Only 60 a year of this one: a clamp that holds a 50 mm round lance at the nose of a firefighting drone.

It stands on a flat plate, which is the datum. The lance's axis runs level, 33 mm above the plate and over its centre line. Two M4 screws come up through the plate, 24 mm either side of that line. The plate is 38 mm long in the lance's direction.

The lance weighs 5 kg and has its own support further back, so count on about 50 N here in any direction. Crews slide the lance in from the front and fix it with one hex key, often with wet gloves. Water and soot get everywhere.

At this volume I want no special tooling, so the profile is laser-cut from 9.53 mm 6061 plate, then drilled and tapped on its edges.

The ring has a 50.5 mm bore and a 4.75 mm wall, and stands on a foot 74 mm long. A 5 mm slit opens it on one side. One M4 screw crosses the slit from above: it passes freely through the 8 mm upper ear and threads into the solid part below. Tightening it closes the ring on the lance. A 50 mm bore has no clearance, so a full-size lance must spring the slit open a little. With soot on it and wet gloves, it won't slide in as the crews need. The extra 0.5 mm lets it in, and the screw then closes the 5 mm slit by about 1.6 mm to grip the lance.

The foot has two M4 threads, 9.5 mm deep, at ±24 mm. The plate leaves 2.8 mm of metal on each side of them. A 50 N push along the lance tips the 9.53 mm foot with 1.7 N m: about 350 N over 4.8 mm, or 175 N a screw.

CAD program (build123d, mm):

```python
"""Lance ring, drawn with y up from the plate and z along the lance."""

from collections import namedtuple
from build123d import *

PLATE_3_8 = 9.53
PITCH = {3: 0.5, 4: 0.7, 5: 0.8, 6: 1.0, 8: 1.25}  # ISO 261 coarse
CLEAR = {3: 3.4, 4: 4.5, 5: 5.5, 6: 6.6}  # ISO 273
LOW = (Align.CENTER, Align.CENTER, Align.MIN)
Bore = namedtuple("Bore", "at along d depth kind", defaults=["drill"])
LANCE_D = 50
LANCE_PLAY = 0.5  # lets a sooty lance slide in, and the screw takes it up
LANCE_Z = 33
LANCE_W = PLATE_3_8
LANCE_FOOT = 24
LANCE_SLIT, LANCE_EAR = (24, 29), -36
LANCE_HOLES = [Bore((x, 0, LANCE_W / 2), (0, 1, 0), 4, 9.5, "blind tap") for x in (LANCE_FOOT, -LANCE_FOOT)] + [
    Bore((LANCE_EAR, 37, LANCE_W / 2), (0, -1, 0), CLEAR[4], 37 - LANCE_SLIT[1]), Bore((LANCE_EAR, LANCE_SLIT[0], LANCE_W / 2), (0, -1, 0), 4, 10, "blind tap")]


def drill(holes):
    for hole in holes:
        with Locations(Plane(hole.at, z_dir=hole.along)):
            Cylinder(hole.d / 2, hole.depth, align=LOW, mode=Mode.SUBTRACT)
            if hole.kind == "blind tap":
                Cylinder((hole.d - PITCH[hole.d]) / 2, hole.depth + 3 * PITCH[hole.d], align=LOW, mode=Mode.SUBTRACT)


def circles(points, d):
    with Locations(*points):
        Circle(d / 2, mode=Mode.SUBTRACT)


def patch(x, y, mode=Mode.ADD):
    with Locations((sum(x) / 2, sum(y) / 2)):
        Rectangle(abs(x[1] - x[0]), abs(y[1] - y[0]), mode=mode)


def sharp(sketch, inward):
    """The corners of a sketch that point into it, or out of it."""
    face, found = sketch.faces()[0], []
    for corner in sketch.vertices():
        at = Vector(corner)
        ways = [e % 0 if (e @ 0 - at).length < 1e-5 else -(e % 1) for e in sketch.edges() if min((e @ 0 - at).length, (e @ 1 - at).length) < 1e-5]
        if len(ways) == 2 and (ways[0] + ways[1]).length > 0.05 and face.is_inside(at + (ways[0] + ways[1]).normalized() * 0.05) != inward:
            found.append(corner)
    return found


with BuildPart() as ring:
    with BuildSketch() as profile:
        with Locations((0, LANCE_Z)):
            Circle(LANCE_D / 2 + 5)
        patch((LANCE_EAR - 6, LANCE_FOOT + 8), (0, 15))
        patch((LANCE_EAR - 6, 0), (0, 37))
        fillet(sharp(profile.sketch_local, True), 1.7)
        circles([(0, LANCE_Z)], LANCE_D + LANCE_PLAY)
        patch((LANCE_EAR - 6, 0), LANCE_SLIT, Mode.SUBTRACT)
    extrude(amount=LANCE_W)
    drill(LANCE_HOLES)

result = ring.part
```
